- Leads argon at 5 mbar from a cooled gas block to the back of a ceramic wafer chuck.
- Datum: the floor of a Ø12 socket, 4 mm deep, in the chuck's back. A Ø3 gas hole opens in its centre.
- The gas block's face is 58.5 mm from the datum. It has a Ø8 spigot with an 8 × 2 O-ring, and its clamp takes a round head Ø31 × 6.5.
- The chuck is at 500 °C and grows by about 5×10⁻⁶/K; the block is at 150 °C. At most 30 W may reach the block.
- Air at 1 bar surrounds the part, so the joint in the socket has to be gas-tight.
- Live M5 rods run parallel to it on radius 24.
- 200 a year.

Made of the chuck's own kind of ceramic, the post puts almost no mismatch into its sealed joint, and it insulates beside the live rods. I choose an aluminium nitride grade of low conductivity, about 45 W/m·K.

Drilled only Ø3, the Ø11.9 stem would conduct 45 × 104×10⁻⁶ × 350 / 0.048 ≈ 34 W, over the limit. A Ø9 bore, 50 deep, cuts that to 16 W. A Ø3 hole carries the gas on through the head.

The head's seat is Ø13.5 × 1.5, which squeezes the 2 mm O-ring by 25% and leaves it room to spread. A 1 mm fillet under the head and another at the end of the bore avoid sharp corners in brittle material. The post is pressed isostatically, fired and ground, with 0.05 mm left round the foot for braze.

The model, in build123d:

```python
"""Gas post."""

from build123d import *

BOND = 0.05  # gap that braze or glaze fills
EDGE = 0.3
DISC_T = 12.5
SOCKET_D, SOCKET_DEPTH = 12, 4  # the post's socket in the chuck's back
VIA_HOLE = 7  # this and TERMINAL_HOLE belong to other parts and don't shape the post
TERMINAL_HOLE = 5
HEAD_D, HEAD_H, POST_TOP, POST_FILLET = 31, 6.5, 67, 1
POST_BORE, STEM_BORE, STEM_BORE_L = 3, 9, 50  # the thin stem holds back the disc's heat
SEAL_D, SEAL_DEPTH = 13.5, 1.5  # for an 8 x 2 O-ring on the 8 mm spigot of the tool's cooled gas block, which clamps the head
SOCKET_Z = DISC_T - SOCKET_DEPTH
POST_H = POST_TOP - SOCKET_Z
STEM_D, FOOT_D, VIA_D = (hole - 2 * BOND for hole in (SOCKET_D, TERMINAL_HOLE, VIA_HOLE))
UP = (Align.CENTER, Align.CENTER, Align.MIN)
DOWN = (Align.CENTER, Align.CENTER, Align.MAX)

with BuildPart() as post:
    Cylinder(STEM_D / 2, POST_H, align=UP)
    with Locations((0, 0, POST_H)):
        Cylinder(HEAD_D / 2, HEAD_H, align=DOWN)
    stem, head = post.edges().filter_by(GeomType.CIRCLE).group_by(SortBy.RADIUS)
    foot, neck = stem.sort_by(Axis.Z)
    fillet(neck, POST_FILLET)
    chamfer([foot, *head], EDGE)
    Hole(STEM_BORE / 2, STEM_BORE_L)
    fillet(post.edges(Select.LAST).sort_by(Axis.Z)[-1], POST_FILLET)
    with Locations((0, 0, POST_H)):
        CounterBoreHole(POST_BORE / 2, SEAL_D / 2, SEAL_DEPTH)

result = post.part
```
